One end of a roller deck needs a support for seven roller shafts. Datum: the deck floor's top face, the deck's middle line, and the plane where the rollers' frame begins, 6 mm beyond their ends.

- Five shafts, 11 mm hexagon, 32 mm up at y 0, ±80 and ±160. The middle one is a motor and is clamped by a nut outside.
- Two shafts, 8 mm hexagon, 40 mm up at y ±218.
- No shaft may turn. The sprung ends of the idle ones snap in from inside.
- Load: 360 N down in all; motor reaction 3 Nm.
- M5 screws come up through the floor 19 mm inside the plane, at y ±120 and ±195. The outer two go on into beams that lie on your part.
- The motor's cable and a button's lead pass back between the five inner rollers, which are 50 mm thick, each in a grommet for a 16 mm hole. The button sits in the end cover at y -40, 22 mm up; its back, where the lead comes out, is 8 mm beyond the plane.
- The end cover's top is 50 mm up.
- 100 a year.

Hexagon shafts need no clamps if their holes are hexagons too, and a laser cuts those as easily as round ones. So the support is one angle, 464 mm long, of 3 mm 5052-H32, cut and bent once.

The holes are 11.3 and 8.3 mm across flats. With 0.3 mm of play, the sprung ends slip in and still cannot turn. The upright is 50 mm high, level with the cover, which leaves about 5 mm of metal above the outer holes.

The foot runs 27 mm inward, under the rollers, where the screws come up. At y ±120 it has 6.4 mm holes for pressed-in M5 nuts. At y ±195 it has plain 5.5 mm holes, because there the screw goes on into the beam and clamps the foot between beam and floor.

Two 16 mm holes, 22 mm up and 40 mm to each side of the middle, take the grommets.

The part in build123d (millimetres):

```python
"""Rear carrier."""

from itertools import pairwise
from build123d import *

BOTH = (-1, 1)
HANGING = (Align.CENTER, Align.CENTER, Align.MAX)
THICK, THICK_R = 3, 4  # structural sheet and its inside bend radius
CLEAR = {3: 3.4, 4: 4.5, 5: 5.5, 6: 6.6, 8: 9}
CLINCH = {4: (5.4, 7.9, 2), 5: (6.4, 8.7, 2), 6: (8.7, 11, 4)}  # hole, body, height
SMALL_PORT_D = 16
DECK_SCREW = (70, 195)
DECK_Z = 387
DECK_END_TOP = 440
DECK_FLOOR = DECK_Z + THICK
CARRIER_X, CARRIER_Y = 312, 232
CARRIER_FOOT, CARRIER_SCREW_X, CARRIER_SCREW_Y, CARRIER_PORT, REAR_STOP = 30, 293, (-120, 120), (40, 412), (-40, 412)
BEARER_Y = DECK_SCREW[1]
ROLLER_PITCH = 80
ROLLER_Z = 422
EDGE_ROLLER_Y = 218
EDGE_ROLLER_Z = 430
HEX = 11
EDGE_HEX = 8
HEX_PLAY = 0.3
IDLER_Y = [k * ROLLER_PITCH for k in (-2, -1, 1, 2)]


def bent(plane, path, thickness, radius):
    """Section of a bent sheet. The path is one of its faces, with sharp corners; the sheet lies to the path's left."""
    points = [Vector(p) for p in path]
    lefts = [(b - a).normalized().rotate(Axis.Z, 90) for a, b in pairwise(points)]
    mitres = [lefts[0], *[(a + b) / (1 + a.dot(b)) for a, b in pairwise(lefts)], lefts[-1]]
    others = [p + m * thickness for p, m in zip(points, mitres)]
    with BuildSketch(plane) as section:
        Polygon(*points, *others[::-1], align=None)
        for k, (a, b) in enumerate(pairwise(lefts), 1):
            outer, inner = (points[k], others[k]) if a.cross(b).Z > 0 else (others[k], points[k])
            fillet(section.vertices().sort_by_distance(inner)[0], radius)
            fillet(section.vertices().sort_by_distance(outer)[0], radius + thickness)
    return section.sketch


def holes(plane, spots, d, depth=None):
    """Holes that enter at the plane and go against its normal; without a depth, through everything."""
    with Locations(*[plane.location * Pos(spot) for spot in spots]):
        if depth:
            Cylinder(d / 2, depth, align=HANGING, mode=Mode.SUBTRACT)
        else:
            Hole(d / 2)


motor_end = True

with BuildPart() as angle:
    extrude(bent(Plane.XZ, [(THICK - CARRIER_FOOT, 0), (THICK, 0), (THICK, DECK_END_TOP - DECK_FLOOR)], THICK, THICK_R), CARRIER_Y, both=True)
    holes(Plane.XY, [(CARRIER_SCREW_X - CARRIER_X, y) for y in CARRIER_SCREW_Y], CLINCH[5][0])
    holes(Plane.XY, [(CARRIER_SCREW_X - CARRIER_X, s * BEARER_Y) for s in BOTH], CLEAR[5])
    with BuildSketch(Plane.YZ):
        for flats, z, places in ((HEX, ROLLER_Z, [*IDLER_Y, 0]), (EDGE_HEX, EDGE_ROLLER_Z, [-EDGE_ROLLER_Y, EDGE_ROLLER_Y])):
            with Locations(*[(y, z - DECK_FLOOR) for y in places]):
                RegularPolygon((flats + HEX_PLAY) / 2, 6, major_radius=False, rotation=90)
    extrude(amount=THICK, mode=Mode.SUBTRACT)
    if motor_end:
        holes(Plane.YZ, [(y, z - DECK_FLOOR) for y, z in (CARRIER_PORT, REAR_STOP)], SMALL_PORT_D)

result = angle.part
```
